A floor scrubber has a driven, steered front wheel. Something must keep shoes and loose cables away from it on each side. Measure x back from the nose, y outward from the centreline and z up from the floor.

1. The wheel and its motor sweep a radius of 220 mm about x 264, y 0.
2. Above is a flat steel foot, underside at z 226, from x 195 to 355 and y 146 to 285. Screws at x 225 and 325, y 215, need a key from below; leave 12 mm round each.
3. Cover at least 120 mm fore and aft, down to between 40 and 60 mm above the floor.
4. Stay inside y 330, under the body's edge.
5. Stand a sideways push of 500 N at the lowest point.
6. Wet floors, detergent; the wheel must stay easy to see and hose down.
7. 1,000 a year, two to a machine.

The guard has to stop a shoe but leave the wheel visible, so an open loop does the work of a plate. I bend it from one length of 20 × 2 mm S235 tube, weld both ends under the steel foot and powder-coat it.

The legs stand 126 mm apart, which makes the loop 146 mm wide. They start at y 258, 33 mm clear of the motor's sweep and well away from the screws. After 12 mm straight down, a 45 mm radius bend splays them outward by 16°, and a half circle of 63 mm radius joins them. The lowest point is 48 mm above the floor and the outermost at y 311.

The loop does not keep loose cables away. One on the floor passes through the 48 mm beneath it, and a slack one through the 106 mm between its legs. No side guard that ends 40 to 60 mm up can stop a cable on the floor, which the wheel also meets from the front. Bars across the loop wouldn't keep a slack one out either: the loop covers 146 mm of a sweep 440 mm long, and the cable comes in past its ends. A guard against cables would have to reach the floor all round the wheel, but need 3 ends it at least 40 mm up, and a skirt would hide the wheel that need 6 wants seen.

So the need to keep cables away stays unmet, and the choice is the lead engineer's: a skirt to the floor, with needs 3 and 6 changed for it, or this loop and a floor cleared of cables before each run. I advise the loop. The manual and a label in the driver's sight must then give that rule before the machine is sold.

A 500 N push at the bottom acts 168 mm below the foot on two legs: 500 × 168 / (2 × 464 mm³) = 91 MPa, well under the steel's 235 MPa.

The loop is symmetrical fore and aft, so the same piece, turned round, serves the other side.

The model, in FreeCAD:

```python
"""Guard."""

import math

import FreeCAD as App
import Part
from FreeCAD import Vector


def sin(degrees):
    return math.sin(math.radians(degrees))


def cos(degrees):
    return math.cos(math.radians(degrees))


GUARD_D = 20
GUARD_WALL = 2
GUARD_X = (212, 338)
GUARD_SPLAY = 16
GUARD_NECK, GUARD_BEND, GUARD_LEG = 12, 45, 86


def make_guard():
    """A loop of tube that hangs from the steel foot and splays toward +y.

    The origin lies midway between the tops of its legs: x 275, y 258, z 226 in the brief.
    """
    half, down = (GUARD_X[1] - GUARD_X[0]) / 2, Vector(0, sin(GUARD_SPLAY), -cos(GUARD_SPLAY))
    left, right = Vector(-half, 0, 0), Vector(half, 0, 0)
    neck = Vector(0, 0, -GUARD_NECK)
    bend = Vector(0, GUARD_BEND * (1 - cos(GUARD_SPLAY / 2)), -GUARD_NECK - GUARD_BEND * sin(GUARD_SPLAY / 2))
    knee = Vector(0, GUARD_BEND * (1 - cos(GUARD_SPLAY)), -GUARD_NECK - GUARD_BEND * sin(GUARD_SPLAY))
    end = knee + down * GUARD_LEG

    curves = [
        Part.LineSegment(left, left + neck),
        Part.Arc(left + neck, left + bend, left + knee),
        Part.LineSegment(left + knee, left + end),
        Part.Arc(left + end, end + down * half, right + end),
        Part.LineSegment(right + end, right + knee),
        Part.Arc(right + knee, right + bend, right + neck),
        Part.LineSegment(right + neck, right),
    ]
    path = Part.Wire([curve.toShape() for curve in curves])

    def sweep(radius):
        profile = Part.Wire([Part.Circle(left, Vector(0, 0, 1), radius).toShape()])
        return path.makePipeShell([profile], True, False)

    return sweep(GUARD_D / 2).cut(sweep(GUARD_D / 2 - GUARD_WALL))


result = make_guard()
Part.show(result)
```
